This bar joins a linear motor's coil to the scanning table that it drives. There is one on each side of the table; 24 a year.

Measure x outward from the table's side face, y along the travel from the table's middle, and z from the coil's mid-plane.

- Coil: a flat epoxy blade, 10 thick and 350 long, cast into the bar from x = 19 outward. Its 10 wide circuit board runs on past the rear end, where leads are soldered on beyond y = 192.
- Table: a wing above, with a 3 mm heat break under it whose lower face is at z = 7. M5 screws come down at x = 9, y = 0 and ±60, and reach 10 below that face.
- An earth wire with an M4 ring arrives at the rear end.
- Room: x = 0 to 34, z = −24 to 7.

The coil pushes with up to 520 N along y. The bar may run 10 K warmer than the table, and must not bend it. Clean room, 20 °C.

The bar has to pass 520 N from blade to wing, and still grow without straining the table. I mill it from 6061 aluminium, 380 × 30 × 19.

A groove 12 deep and 10 high takes the blade's edge. Over 350 mm its two faces give 8,400 mm², so the bond carries 520 / 8,400 = 0.06 N/mm². The groove runs out at both ends, which lets the circuit board through.

Behind it an 18 mm web holds three M5 threads, all within the middle 120 mm. At 10 K the bar grows 380 × 23e-6 × 10 = 0.09 mm, and its ends are free to do so. But 120 × 23e-6 × 10 = 0.03 mm of that lies between the outer screws, and there the bar does strain the wing. How far this bends the table must be measured with the coils 10 K warm, before the screws' spacing is settled.

It reaches 7 above the blade's mid-plane and 12 below. The core holes are 14.4 deep, so a bar of 7 each way would be pierced.

Both ends have an M4 earth thread. Turned end for end, the same bar therefore fits either side with its earth at the rear.

The model, in CadQuery:

```python
"""Table coil bar. Alike at both ends, so that it serves either side.

x = 0 is the bar's inner face, 1 outward of the table's side face; the X constants count from the table's middle.
"""

import cadquery as cq

SIDES = (-1, 1)
PITCH = {2: 0.4, 3: 0.5, 4: 0.7, 5: 0.8, 6: 1, 8: 1.25, 10: 1.5, 12: 1.75, 20: 2.5}
Y_BLADE_T = 10
Y_BLADE_X = (212, 302)
Y_BAR_X, Y_BAR_L, Y_BAR_Z = (194, 224), 380, (-12, 7)
WING_SCREW_X, Y_EARTH_Z = 202, 3
Y_BAR_SCREWS = (-60, 0, 60)  # a coil is held near its middle, so that its ends grow freely when warm


def tapped(body, plane, points, m, depth):
    """Blind threads; the core hole runs three pitches deeper."""
    start = body.copyWorkplane(cq.Workplane(plane))
    threaded = start.pushPoints(points).hole(m, depth)
    start = threaded.copyWorkplane(cq.Workplane(plane))
    return start.pushPoints(points).hole(round(m - PITCH[m], 1), depth + 3 * PITCH[m])


inner, outer = Y_BAR_X
bar = cq.Workplane("XY", origin=(0, 0, Y_BAR_Z[0])).box(
    outer - inner, Y_BAR_L, Y_BAR_Z[1] - Y_BAR_Z[0], centered=(False, True, False)
)
bar = bar.cut(
    cq.Workplane("XY", origin=(Y_BLADE_X[0] - inner, 0, 0)).box(
        outer - Y_BLADE_X[0], Y_BAR_L, Y_BLADE_T, centered=(False, True, True)
    )
)
top = cq.Plane(origin=(0, 0, Y_BAR_Z[1]), xDir=(1, 0, 0), normal=(0, 0, 1))
bar = tapped(bar, top, [(WING_SCREW_X - inner, y) for y in Y_BAR_SCREWS], 5, 12)
for end in SIDES:
    end_face = cq.Plane(
        origin=(WING_SCREW_X - inner, end * Y_BAR_L / 2, Y_EARTH_Z), xDir=(1, 0, 0), normal=(0, end, 0)
    )
    bar = tapped(bar, end_face, [(0, 0)], 4, 9)

result = bar
```
